Two air openings connect a removable dust bin with the robot behind it, and they must seal from the room and from each other. The bin drops in from above by hand. y is left of the robot's middle, z up from the floor.

Bin and bay face each other across 2 mm, both leaning 1.5° so that the gap closes as the bin goes down. The bin's face is free and flat from z = 20 to 74 and y = −79 to 79. Beyond that its edges are rounded; at the foot, bin and bay have the same radius of 1 mm.

- Filter: its frame stands 1 mm proud of the bin, y = −75.2 to 7.2, z = 27.8 to 68.2. The bay's window behind it is y = −66 to 3, z = 25 to 55.
- Emptying port: bay window y = 16.5 to 38.5, z = 22.5 to 50. A rubber flap on the bin covers it, up to z = 54.5, and swings out into the window.

The suction is 5,000 Pa, with fine dust. One per robot, 100,000 a year.

Both openings lie in one plane, so one sheet with two windows seals them and cannot be fitted out of line. Foam of 3 mm in the 2 mm gap is squeezed by a third. Thanks to the 1.5° lean it only touches over the last 1 / tan 1.5° = 38 mm of the bin's way down, which limits the rubbing.

The windows follow what stands on the bin. The large one clears the filter's frame by 0.2 mm at the sides and top, and runs down to z = 25, so it leaves the whole bay window open. The small one is as wide as the port and reaches 0.5 mm above the flap, which can swing freely.

Between them stays a land of 9.1 mm. The outer lands are at least 3.1 mm wide. Under the port, 2.5 mm of that lies flat and the lowest 0.6 mm on the bin's rounded foot, where the bay's equal radius keeps the gap at 2 mm. The sheet is 122 by 53.6 mm, glued to the bin, where the owner can see and wipe it.

CAD program (CadQuery, mm):

```python
"""Bin gasket, drawn flat: x is the robot's y, and y is its height z. The face at z = 3 is glued to the bin."""

import cadquery as cq

FILTER_Y = (-74.0, 6.0)
FILTER_Z = (29.0, 67.0)
INTAKE_Z = (25.0, 55.0)
PORT_Y = (16.5, 38.5)
PORT_Z = (22.5, 50.0)


def plate(x, y, r, thickness):
    """A rectangle over two spans, with round corners."""
    w, h = abs(x[1] - x[0]), abs(y[1] - y[0])
    return (
        cq.Workplane("XY")
        .center(sum(x) / 2, sum(y) / 2)
        .rect(w, h)
        .extrude(thickness)
        .edges("|Z")
        .fillet(r)
    )


FLAP_TOP = PORT_Z[1] + 4.5


def gasket(outside, windows, thickness):
    part = plate(*outside, thickness)
    for window in windows:
        part = part.cut(plate(*window, thickness))
    return part


def make_bin_gasket():
    outside = ((FILTER_Y[0] - 4.5, PORT_Y[1] + 5), (PORT_Z[0] - 3.1, FILTER_Z[1] + 6), 3)
    windows = [
        ((FILTER_Y[0] - 1.4, FILTER_Y[1] + 1.4), (INTAKE_Z[0], FILTER_Z[1] + 1.4), 2),
        (PORT_Y, (PORT_Z[0], FLAP_TOP + 0.5), 1),
    ]
    return gasket(outside, windows, 3)


result = make_bin_gasket()
```
